At the tip of a drone's arm, this piece is the upper half of a clamp between the arm tube and the motor's metal plate. Take the tube's axis as x and the motor's as z. The tube is 20 mm in diameter and ends at x = 5. The metal plate's underside lies at z = 11 and has M3 threads at (±14, ±12.8); four screw heads, 5.7 mm wide and 1.7 high, hang from it on a 25 mm circle at 45 degrees. In its middle the plate has an 11 mm bore, from which a 7 mm slot runs out to its edge at +x. The lower clamp half meets this one at z = 0. Between them they also hold a lamp disc, 16 x 1.6 mm at x = 12.4, and a lens with a 19 x 1.5 mm flange at x = 15.5 and a 16 mm neck. Three 1.7 mm motor leads must get from above into the tube. The motor lifts with 22 N and twists with up to 0.55 N m. Sixteen a year, outdoors.

The clamp must grip the tube hard without crushing the lamp or the lens. Along the tube, as far as x = 7, the face is cut back 0.4 mm, so the screws close a gap there. Further out the halves meet solidly, and lamp and lens sit in grooves with 0.2 mm of play.

Such a shape, with grooves, bores and a slanting lead way, suits printing in PA12 powder. It is printed with the tube's seat upright, so that the seat comes out round. A 25 mm neck reaches 9 mm further along the tube and lengthens the grip.

Only 1 mm of nylon lies over the tube, but the plate above backs it, except under the plate's bore and slot, from x = -5.5 to x = 3, where the lead way begins. There the tube bears on the backed nylon around the opening. The motor screws' heads drop into four 6.4 mm holes, which also place the plate. A 7 mm wide way at the tube's end brings the leads down into it. Four 8.4 mm bosses surround the clamp screws.

CAD program (build123d, mm):

```python
"""Motor mount."""

import math
from build123d import *

M3_CLEAR = 3.4
HEAD_ROOM = 6.4  # through hole that takes an M3 head
LEAD_IN = 0.4
SLIP = 0.3  # play between the neck and the motor plate
MOTOR_R = 325
ARM_ANGLES = (45, 135, 225, 315)
ARM_D = 20
SOCKET_START = 58
SOCKET_STOP = 40
ARM_START = SOCKET_START + SOCKET_STOP
ARM_L = 232
MOUNT_BACK, MOUNT_FRONT, MOUNT_W = -18, 19, 30
MOUNT_TOP, MOUNT_BOTTOM, MOUNT_GAP = 15, -13, 0.8
MOUNT_NECK_D, MOUNT_NECK_L = 25, 9
MOUNT_BOSS_D = 8.4
MOUNT_SCREW_X = 14
MOUNT_SCREW_Y = 12.8
MOTOR_PLATE_T = 4
MOUNT_ROOF_Z = MOUNT_TOP - MOTOR_PLATE_T
MOUNT_TUBE_END = ARM_START + ARM_L - MOTOR_R
MOUNT_LAND_X = MOUNT_TUBE_END + 2  # from here outward the two clamp halves meet, so that the screws can't pinch lamp or lens
MOUNT_WAY_W = 7  # way for the motor's leads
LAMP_X, LAMP_D, LAMP_T = 12.4, 16, 1.6
LENS_X = 15.5
LENS_FLANGE_D = 19
LENS_FLANGE_T = 1.5
LENS_NECK_D = 16
MOTOR_PCD = 25


def turned(x, y, angle):
    a = math.radians(angle)
    return x * math.cos(a) - y * math.sin(a), x * math.sin(a) + y * math.cos(a)


def corners(x, y):
    return [(x, y), (-x, y), (-x, -y), (x, -y)]


MOTOR_HOLES = [turned(MOTOR_PCD / 2, 0, a) for a in ARM_ANGLES]
MOUNT_SCREWS = corners(MOUNT_SCREW_X, MOUNT_SCREW_Y)


def mount_outline():
    with BuildSketch(mode=Mode.PRIVATE) as outline:
        with Locations(((MOUNT_BACK + MOUNT_FRONT) / 2, 0)):
            RectangleRounded(MOUNT_FRONT - MOUNT_BACK, MOUNT_W, 3)
        with Locations(*MOUNT_SCREWS):
            Circle(MOUNT_BOSS_D / 2)
    return outline.sketch


def mount_shell():
    """The motor mount before it is split. The tube's axis is x, the motor's is z."""
    neck, flange = MOUNT_BACK - MOUNT_NECK_L, LENS_X + LENS_FLANGE_T
    with BuildPart(mode=Mode.PRIVATE) as shell:
        with BuildSketch(Plane.XY.offset(MOUNT_BOTTOM)):
            add(mount_outline())
        extrude(amount=MOUNT_ROOF_Z - MOUNT_BOTTOM)
        with BuildSketch(Plane.YZ.offset(neck)):
            Circle(MOUNT_NECK_D / 2)
        extrude(amount=MOUNT_NECK_L + 1)
        with Locations((MOUNT_BACK - SLIP, 0, MOUNT_ROOF_Z)):
            Box(4, MOUNT_W, MOTOR_PLATE_T, align=(Align.MIN, Align.CENTER, Align.MIN), mode=Mode.SUBTRACT)  # room for the motor plate
        with BuildSketch(Plane.XZ):
            RectangleRounded(9, 9, 3)  # raised pad on each side
        extrude(amount=MOUNT_W / 2 + 1, both=True)
        with BuildSketch():
            Polygon((neck, 0), (MOUNT_FRONT, 0), (MOUNT_FRONT, LENS_NECK_D / 2 + 0.2), (flange + 0.2, LENS_NECK_D / 2 + 0.2),
                    (flange + 0.2, LENS_FLANGE_D / 2 + 0.2), (LENS_X - 0.2, LENS_FLANGE_D / 2 + 0.2), (LENS_X - 0.2, 6.5),
                    (LAMP_X + LAMP_T + 0.2, 6.5), (LAMP_X + LAMP_T + 0.2, LAMP_D / 2 + 0.2), (LAMP_X - 0.2, LAMP_D / 2 + 0.2), (LAMP_X - 0.2, 7),
                    (MOUNT_TUBE_END, 7), (MOUNT_TUBE_END, ARM_D / 2), (neck + LEAD_IN, ARM_D / 2), (neck, ARM_D / 2 + LEAD_IN), align=None)
        revolve(axis=Axis.X, mode=Mode.SUBTRACT)
        with Locations(*MOUNT_SCREWS):
            Hole(M3_CLEAR / 2)
        with Locations((MOUNT_LAND_X, 0)):
            Box(MOUNT_LAND_X - neck, 2 * MOUNT_W, MOUNT_GAP, align=(Align.MAX, Align.CENTER, Align.CENTER), mode=Mode.SUBTRACT)  # the clamp's gap
    return shell.part


with BuildPart() as mount:
    add(mount_shell())
    split(bisect_by=Plane.XY)
    with Locations(*MOTOR_HOLES):
        Hole(HEAD_ROOM / 2)  # the motor screws' heads lie in these, and place the plate
    with BuildSketch(Plane.XZ):
        Polygon((MOUNT_TUBE_END - 2, 3), (MOUNT_TUBE_END + 4, 3), (LAMP_X - 1.4, 9), (LENS_X - 1.5, MOUNT_ROOF_Z), (MOUNT_TUBE_END - 2, MOUNT_ROOF_Z), align=None)
    extrude(amount=MOUNT_WAY_W / 2, both=True, mode=Mode.SUBTRACT)

result = mount.part
```
